The survey robot's lamp sits on the hull's flat front and needs a surround that takes the knocks from rubble and frames the light. Ten a year.

Take the lamp's centre on the hull face as datum. The hull is 294 wide there, flat from 36 below to 40 above, and slopes back beneath. The lamp housing is 26 high, 218 wide along its top and 226 along its bottom, with 2 mm corners. Its front stands 21 mm off the hull. Four screw bosses, 12 across, stick out above and below it at x = ±35, z = ±17, and rise 13.5 off the hull. Four M4 threads are at x = ±89, z = -29 and 31; each nut has a head 9 across and 1 high on the hull's surface, and its thread runs from 4 to 11.5 behind that surface. Stay within 40 mm of the hull, so that the tracks meet an obstacle first. Expect dust, water and scraping.

A shell with sloping facets and a close-fitting opening would need a mould in most processes, and ten a year do not pay for one. I print it in PA12 powder, which is tough enough for scrapes.

The shell is 22 mm deep, so it stands 1 mm ahead of the lamp and is hit first. It covers the hull's full width with a base of 294 x 76 and tapers to 262 x 42, so that rubble slides off. The front is 3 mm thick. The room behind the facets clears the lamp's screw bosses by 1.2 mm. The opening follows the lamp with 0.5 mm of play all round.

Four bosses, 13 mm across, carry the screws straight down to the hull, and the screw heads sit in 9 mm wells. Reliefs under the bosses, 1 mm deep, take the nut heads; without them the fascia would rock. The bosses are trimmed flush with the facets. A 6 mm thick tongue runs down to 46 mm below the lamp's centre.

The part in build123d (millimetres):

```python
"""Fascia. The origin is the lamp's centre on the hull face; y points up (the brief's z), and z points away from the hull."""

from build123d import *

LEFT, RIGHT = SIDES = (1, -1)
CLEAR = {3: 3.4, 4: 4.5, 5: 5.5, 6: 6.6, 8: 9, 10: 11, 12: 12.3}
RIVET_HEAD_D = 9
RIVET_HEAD_T = 1
FASCIA_BASE, FASCIA_FRONT, FASCIA_D, FASCIA_RIM, FASCIA_WALL = (294, 76), (262, 42), 22, 4, 3
FASCIA_TAB = [(-66, -36), (-52, -46), (52, -46), (66, -36)]
FASCIA_SCREWS, FASCIA_SEAT = [(x, z) for x in (-89, 89) for z in (-29, 31)], 6.5
LAMP = (222, 26)
LAMP_SLANT = 2
UP = (Align.CENTER, Align.CENTER, Align.MIN)
Z = Vector(0, 0, 1)


def outline(points, plane=Plane.XY):
    """A closed sketch through corners (x, y) or (x, y, radius)."""
    with BuildSketch(plane) as sketch:
        with BuildLine():
            Polyline(*[p[:2] for p in points], close=True)
        make_face()
        for x, y, radius in (p for p in points if len(p) == 3):
            fillet(sketch.vertices().sort_by_distance((x, y, 0))[0], radius)
    return sketch.sketch


def fascia_sections(wall):
    """The facets of the fascia, or with a wall those of the room behind them."""
    sketches = []
    for (width, height), z in ((FASCIA_BASE, 0), (FASCIA_BASE, FASCIA_RIM - wall / 2), (FASCIA_FRONT, FASCIA_D - wall)):
        inset = 2 * wall if z < FASCIA_D / 2 else wall
        with BuildSketch(Plane.XY.offset(z)) as sketch:
            Rectangle(width - inset, height - inset)
        sketches.append(sketch.sketch)
    return sketches


def lamp_outline(play=0):
    half, high = LAMP[0] / 2 + play, LAMP[1] / 2 + play
    return outline([(a * (half - b * LAMP_SLANT), b * high, 2 + play) for a, b in ((1, -1), (1, 1), (-1, 1), (-1, -1))])


with BuildPart() as fascia:
    loft(fascia_sections(0), ruled=True)
    extrude(outline(FASCIA_TAB), FASCIA_RIM + 2, dir=Z)
    loft(fascia_sections(FASCIA_WALL), ruled=True, mode=Mode.SUBTRACT)
    extrude(lamp_outline(0.5), FASCIA_D, dir=Z, mode=Mode.SUBTRACT)
    with Locations(*FASCIA_SCREWS):
        Cylinder(6.5, FASCIA_D, align=UP)
        with Locations((0, 0, FASCIA_SEAT)):
            Cylinder(4.5, FASCIA_D, align=UP, mode=Mode.SUBTRACT)
        Hole(CLEAR[4] / 2)
        Hole(RIVET_HEAD_D / 2 + 0.4, RIVET_HEAD_T)
    # the screw bosses end flush with the upper and the lower facet
    for way in SIDES:
        foot, crest = way * FASCIA_BASE[1] / 2, way * FASCIA_FRONT[1] / 2
        extrude(outline([(foot, FASCIA_RIM), (foot, FASCIA_D), (crest, FASCIA_D)], Plane.YZ), LAMP[0] / 2, both=True, mode=Mode.SUBTRACT)
    extrude(outline(FASCIA_TAB), FASCIA_RIM + 2, dir=Z)

result = fascia.part
```
